- Closes a service window in the side of a belt grinder's frame. Through the window a fitter reaches two nuts when the drive belt is tightened, so it comes off now and then.
- Window: 130 long x 44 high with round ends; its centre is the datum.
- Frame: flat face round the window, with M6 threads 33 above and 33 below the datum.
- The face runs 80 rearward of the datum and 65 up and down, and has rounded rear corners of 40 radius.
- Two counterbores of 15 diameter break the face, 55 rearward of the datum and 46 above and below it. They hold M8 cap screws that join the frame's halves, with the heads 3 below the face.
- Keeps steel and abrasive dust out of the belt room. No load beyond a knock by hand.
- 150 a year.

Nothing loads this part, so it is a flat piece of 3 mm mild steel sheet, laser cut, tumbled to take off the edges, and powder coated.

At 146 x 86 it laps the window by 8 at each end and by 21 above and below. The larger lap is there because the screws sit above and below: the centres of their 6.6 holes, 66 apart, come 11 outside the window and 10 inside the plate's edge. It ends 73 behind the window's centre, within the 80 of flat face, and its 20 corner radii stay inside the frame's rounded corners. Its edge laps the two counterbores by about 4. It lies clear above the screw heads, but has to come off before those two screws can be taken out.

Two screws are enough to hold it and quick to undo. The joint is metal to metal, without a gasket, so it stops grit and chips but isn't sealed against the finest dust.

CAD program (FreeCAD, mm):

```python
"""Cover plate."""

import FreeCAD as App
import Part
from FreeCAD import Vector

CLEAR = {6: 6.6, 8: 9, 10: 11}
SHEET = 3
COVER = (146, 86)
COVER_R = 20
COVER_PITCH = 66

plate = Part.makeBox(COVER[0], COVER[1], SHEET, Vector(-COVER[0] / 2, -COVER[1] / 2, 0))
upright = [
    e for e in plate.Edges
    if abs(e.Vertexes[0].Z - e.Vertexes[1].Z) > SHEET / 2
]
plate = plate.makeFillet(COVER_R, upright)

holes = [
    Part.makeCylinder(CLEAR[6] / 2, SHEET + 2, Vector(0, y, -1))
    for y in (-COVER_PITCH / 2, COVER_PITCH / 2)
]
result = plate.cut(holes)

Part.show(result)
```
